A finger presses a film, and this part passes the push to a switch on a board at mains potential. Heights are in mm above the switch's stem, which is 3.5 across.

- The part sits in a cover hole 8.7 across. Below the hole is a relief 11.3 across, with its roof at 1.4.
- The film's underside is at 2.97. The film is free to flex over the hole and must not hold the switch down at rest.
- Travel is 0.25; the switch trips at 1.6 N.
- It must not come out through the hole if the film is torn, and must keep a finger from the board.
- It drops into the upturned cover before the board is fitted.
- Flammability V-0, because of the live board. Rooms at 4 to 40 °C.
- 6,000 a year: three per product.

I mould it as a solid cap in V-0 PC-ABS, an insulator between finger and board. The body is 8.3 mm across, which leaves 0.2 mm all round in the hole.

A flange 9.9 mm across and 1 mm thick lies under the cover. It overlaps the hole's edge by 0.6 mm, so the cap cannot be pulled out. It also has 0.4 mm of room above it, so the cover never presses the cap onto the switch.

The body is 2.6 mm high and carries a pip of 0.3 mm. The pip's top, at 2.9 mm, stays just under the film: the switch is free at rest, yet little of the finger's movement is lost. The pip is 3 mm across at its foot with 45° sides, and brings the push to the middle, over the stem.

The model, in CadQuery:

```python
"""Round key."""

import cadquery as cq

KEY_D = 8.3
KEY_FLANGE, KEY_H, PIP_D, PIP_H = 1, 2.6, 3, 0.3

flange = cq.Workplane("XY").circle(KEY_D / 2 + 0.8).extrude(KEY_FLANGE)
key = cq.Workplane("XY").circle(KEY_D / 2).extrude(KEY_H)

# the pip narrows at 45 degrees
pip = cq.Workplane(
    obj=cq.Solid.makeCone(PIP_D / 2, PIP_D / 2 - PIP_H, PIP_H, pnt=cq.Vector(0, 0, KEY_H))
)

cap = flange.union(key).union(pip)

result = cap
```
